- Side wall of the lift-off cover of a small bench pump, one left and one right.
- Datum: the pump's front face (y = 0) and the bench (z = 0).
- It joins the edge of a bent aluminium top, 3.04 mm thick, whose outer faces lie at z = 212 and, at the rear, y = 227. At the front the top slopes from (8, 212) down to (-0.6, 187.1).
- It stands 0.6 mm outside the pump's base, whose sides rise to z = 70 between y = 14.5 and 218.5.
- A 4 mm pin will be welded to its inner face at (28, 171), to hook the cover in.
- The pump, about 2.8 kg, may be carried by its sides.
- Waste drips and wet hands.
- 600 a year.

The top is 3.04 mm aluminium, so the side is the same: equal sheets weld without burning one edge away, and this thickness also takes a welded pin and a carrying hand without denting.

It stays flat. All bends are in the top, and this part is a plain laser-cut outline that serves left and right, since neither face differs before welding.

The rear part ends at z = 57, which overlaps the base's sides by 13 mm and keeps drips out. Toward the front it drops to 6 mm above the bench and covers the base there too. The front edge stands 1 mm ahead of the pump's face. Above, the outline stands 0.5 mm over the top and 2 mm beyond its rear face. Corners are rounded by 2 mm for the hands. It is powder coated only as part of the welded cover.

The model, in FreeCAD:

```python
"""Pump cover side, drawn flat: the pump's y runs along x here, its z along y, and the thickness along z."""

import FreeCAD as App
import Part
from FreeCAD import Vector

PUMP_LOW = 5
PUMP_FRONT_TOP = 186
PUMP_TOP = 212
PUMP_DEEP = 224
SKIN_T = 3.04
PUMP_SKIRT = 57
PUMP_BROW = 8
PUMP_SIDE = [(-1, PUMP_FRONT_TOP), (-1, 15), (8, PUMP_LOW + 1), (44, PUMP_LOW + 1), (78, PUMP_SKIRT), (PUMP_DEEP + 5, PUMP_SKIRT), (PUMP_DEEP + 5, PUMP_TOP + 0.5), (PUMP_BROW - 1, PUMP_TOP + 0.5)]  # y, z

points = [Vector(y, z, 0) for y, z in PUMP_SIDE]
side = Part.Face(Part.makePolygon(points + points[:1])).extrude(Vector(0, 0, SKIN_T))
corners = [e for e in side.Edges if e.BoundBox.ZLength > SKIN_T / 2]
side = side.makeFillet(2, corners)

result = side
Part.show(result)
```
